A combat robot's wheel overhangs from a short shaft, and this piece holds the shaft's bearings. The robot has one on each side, so two are needed a year.

Distances run outward from the robot's middle.

- The shaft carries two 6205 bearings (25 × 52 × 15 mm) with a 49 mm spacer between their outer rings. This stack reaches from 318 to 397 mm. The outer spacer must not turn or creep.
- A shaft collar, 31 mm across, stands just inboard of the stack.
- The axle is 57.15 mm above a floor, between walls 88.9 mm apart. The floor ends at 404 mm and has 9 mm holes at 330 and 389 mm, 30 mm either side of the axle.
- A coupling ends at 279 mm, and the tyre begins at 409 mm.
- Worst load: 9.2 kN across the shaft at 453 mm. The bearings may be lost to it; this piece should survive.

Both bearings must be in line, so one solid block holds them in one bore. I mill it from 6061-T6 bar to 88.7 × 101.6 × 89 mm, which fits between the walls with 0.2 mm of play and ends flush with the floor.

The 52 mm seat is bored from the outer end against a 3 mm lip. The lip's 46 mm opening clears the shaft collar. A groove 55 mm across, starting 82 mm from the inner face, takes a circlip that shuts in the 79 mm stack. Both seats and the groove come from one set-up.

An M8 thread from the top reaches the middle of the spacer, and a set screw there holds it still.

The outboard bearing sees 9.2 × 127.5 / 64 = 18 kN. Over 52 × 15 mm that is 23 MPa, which the aluminium bears easily. Four M8 threads in the foot are 21 mm deep, and their drilled holes stay 15.9 mm clear of the bore. The top also has three M4 threads.

CAD program (CadQuery, mm):

```python
"""Bearing block. z runs outward along the axle from the inner face, which is 315 mm from the robot's middle; x is up."""

import cadquery as cq

CHANNEL_W = 101.6
WALL = 6.35
INSIDE_W = CHANNEL_W - 2 * WALL
BLOCK_W = INSIDE_W - 0.2  # 0.2 under the gap between the walls as it measures
BLOCK_H = CHANNEL_W
LEAD_IN = 0.5  # all other cut edges are deburred by hand
TYRE_D = 254
AXLE_Z = TYRE_D / 2
DECK_Z = 63.5  # underside of the floor that the block stands on, above the ground
BED_Z = DECK_Z + WALL
PITCH = {3: 0.5, 4: 0.7, 6: 1.0, 8: 1.25, 12: 1.75}
TAP_DRILL = {3: 2.5, 4: 3.3, 6: 5.0, 8: 6.8, 12: 10.2}
BEARING_OD = 52
BEARING_W = 15
SEAT_D = BEARING_OD
LIP_D, LIP_T = 46, 3
BORE_GROOVE_D = 55
BORE_GROOVE_W = 2.15
BLOCK_Y, BLOCK_T = 315, 89
AXIS_H = AXLE_Z - BED_Z
BLOCK_FEET = [(x, y) for x in (-30, 30) for y in (15, 74)]
FOOT_THREAD = 21
BLOCK_TOP_HOLES = [(x, 12) for x in (-25, 0, 25)]
TOP_THREAD = 8
WHEEL_SPACER_L = 49
INBOARD_BEARING_Y = BLOCK_Y + LIP_T
OUTBOARD_BEARING_Y = INBOARD_BEARING_Y + BEARING_W + WHEEL_SPACER_L
CLIP_Y = OUTBOARD_BEARING_Y + BEARING_W


def drill_depth(d, thread):
    return thread + 3 * PITCH[d]


def tapped(d, thread, x, points, into):
    """Blind tapped holes from the face at x; into is 1 to cut towards +x, -1 towards -x."""
    face = cq.Workplane("YZ", origin=(x, 0, 0)).pushPoints(points)
    threads = face.circle(d / 2).extrude(into * thread, combine=False)
    drills = face.circle(TAP_DRILL[d] / 2).extrude(into * drill_depth(d, thread), combine=False)
    return threads.union(drills)


def rod(d, z0, z1):
    return cq.Workplane("XY", origin=(0, 0, z0)).circle(d / 2).extrude(z1 - z0)


SPACER_MIDDLE = LIP_T + BEARING_W + WHEEL_SPACER_L / 2

groove = CLIP_Y - BLOCK_Y
block = (
    cq.Workplane("XY")
    .box(BLOCK_H, BLOCK_W, BLOCK_T, centered=(False, True, False))
    .translate((-AXIS_H, 0, 0))
    .cut(rod(LIP_D, 0, BLOCK_T))
    .cut(rod(SEAT_D, LIP_T, BLOCK_T))
    .cut(rod(BORE_GROOVE_D, groove, groove + BORE_GROOVE_W))
    .faces("<Z or >Z")
    .edges("%CIRCLE")
    .chamfer(LEAD_IN)
)
block = block.cut(tapped(8, FOOT_THREAD, -AXIS_H, BLOCK_FEET, 1))
block = block.cut(tapped(4, TOP_THREAD, BLOCK_H - AXIS_H, BLOCK_TOP_HOLES, -1))
block = block.cut(
    cq.Workplane("YZ", origin=(0, 0, SPACER_MIDDLE)).circle(8 / 2).extrude(BLOCK_H - AXIS_H)
)

result = block
```
